Blanks of 5 kg slide over a 56 mm roller, tip off it and drop beside it onto a die face. The part wanted holds that roller and guides the falling edge. It is welded on edge to the middle of a flat foot, 68 mm wide and 84 mm deep from the blank's edge line. Measured from that line and from the foot's top, the roller's axis lies 28 mm outward and 80 mm up, and the blank comes to rest 20 mm up. The roller overhangs to one side on an M10 screw with a nut behind. One roller may take the whole blank, 50 N. Yearly need: 40.

Here the profile does the work, so a flat plate is enough: 15 mm S235, laser cut, with the screw's hole drilled to 10.5 mm. The M10 screw clamps against its flat face, which keeps the overhung roller square.

The front edge is straight for the first 35 mm and stands on the blank's line, so it locates the sheet at 20 mm. Above that it leans back by about 4.4°. At the roller's axis it is about 3.5 mm behind the line, which the roller just touches, so a falling blank meets the roller before the plate.

The plate is 100 mm high and the roller's top is at 108, so a sliding sheet never scrapes the plate. The top corners are R18. The base is 76 mm long for the weld.

The part in build123d (millimetres):

```python
"""Gauge upright. Lies flat: x runs outward from the blank's edge, y up from the foot."""

from build123d import *

FOOT_T = 10
AXLE_Y = 28
AXLE_Z = 90
UPRIGHT_T, UPRIGHT_L, UPRIGHT_H, UPRIGHT_FACE, UPRIGHT_CROWN, UPRIGHT_R = 15, 76, 100, 35, (5, 47), 18
BUSH_BORE = 10.5
DOWN = (Align.CENTER, Align.CENTER, Align.MAX)


def bore(mouths, d, depth):
    with Locations(*mouths):
        Cylinder(d / 2, depth, align=DOWN, mode=Mode.SUBTRACT)


with BuildPart() as post:
    with BuildSketch() as flat:
        Polygon((0, 0), (UPRIGHT_L, 0), (UPRIGHT_CROWN[1], UPRIGHT_H), (UPRIGHT_CROWN[0], UPRIGHT_H), (0, UPRIGHT_FACE), align=None)
        fillet(flat.vertices().group_by(Axis.Y)[-1], UPRIGHT_R)
    extrude(amount=UPRIGHT_T)
    bore([Pos(AXLE_Y, AXLE_Z - FOOT_T, UPRIGHT_T)], BUSH_BORE, UPRIGHT_T)

result = post.part
```
